The sliding member of a glass lifter's boom runs in a tube that is 92 mm wide and 112 mm high inside, on flat slide pads, and travels 500 mm. Measured from the member's front end, two 8 mm head plates, 80 mm apart inside, are joined to its sides over the first 72 mm; the outer tube's mouth lies 79 mm back when drawn in, with its own pads centred 40 mm further in, and its closed end 1,157 mm back. At the mouth's pads, head and pane bend the member with about 2.5 kN·m, drawn in or out. Four more slide pads must be fixed to its rear end. Outdoor use, 150 a year.

The plates set the width at 80 mm. A stock hollow section of 100 × 80 × 4 in S355 then leaves 6 mm on all sides for pads and shims. Its section modulus is about 38 cm³, so 2.5 kN·m cause 66 MPa; most of the reserve serves stiffness, which the operator feels when setting a pane.

The tube is sawn to 1,132 mm, which leaves 25 mm before the closed end when drawn in. The rear pads are centred 45 mm from its end. Fully out, they are still 468 mm behind the front ones. A shorter overlap would raise the pad forces in proportion.

Each of the four faces has four M4 threads for a pad, on 44 × 36 mm, drilled and tapped in a jig. The 4 mm wall gives them more than five turns.

The part in CadQuery (millimetres):

```python
"""Inner boom, drawn 10 mm out. x runs to the rear and z up from the boom's pivot: the front end is at x = -1067, the outer tube's mouth at x = -978, and the tube's axis at z = 160."""

import cadquery as cq

BOOM_AXIS = 160
INNER_W, INNER_H, INNER_WALL, INNER_FROM, INNER_TO = 80, 100, 4, -1067, 65
PAD_U = 20
PAD_SCREWS = [(x, y) for x in (-22, 22) for y in (-18, 18)]


def bar(w, h, r):
    return (
        cq.Workplane("YZ", origin=(INNER_FROM, 0, BOOM_AXIS))
        .rect(w, h)
        .extrude(INNER_TO - INNER_FROM)
        .edges("|X")
        .fillet(r)
    )


def hollow(w, h, wall):
    """A cold-formed hollow section to EN 10219, its corners twice the wall."""
    return bar(w, h, 2 * wall).cut(bar(w - 2 * wall, h - 2 * wall, wall))


def drills(d, plane):
    """Drills for the pad screws, through both walls of the boom tube."""
    return (
        cq.Workplane(plane, origin=(PAD_U, 0, BOOM_AXIS))
        .pushPoints(PAD_SCREWS)
        .circle(d / 2)
        .extrude(INNER_H, both=True)
    )


result = (
    hollow(INNER_W, INNER_H, INNER_WALL)
    .cut(drills(4, "XY"))
    .cut(drills(4, "XZ"))
)
```
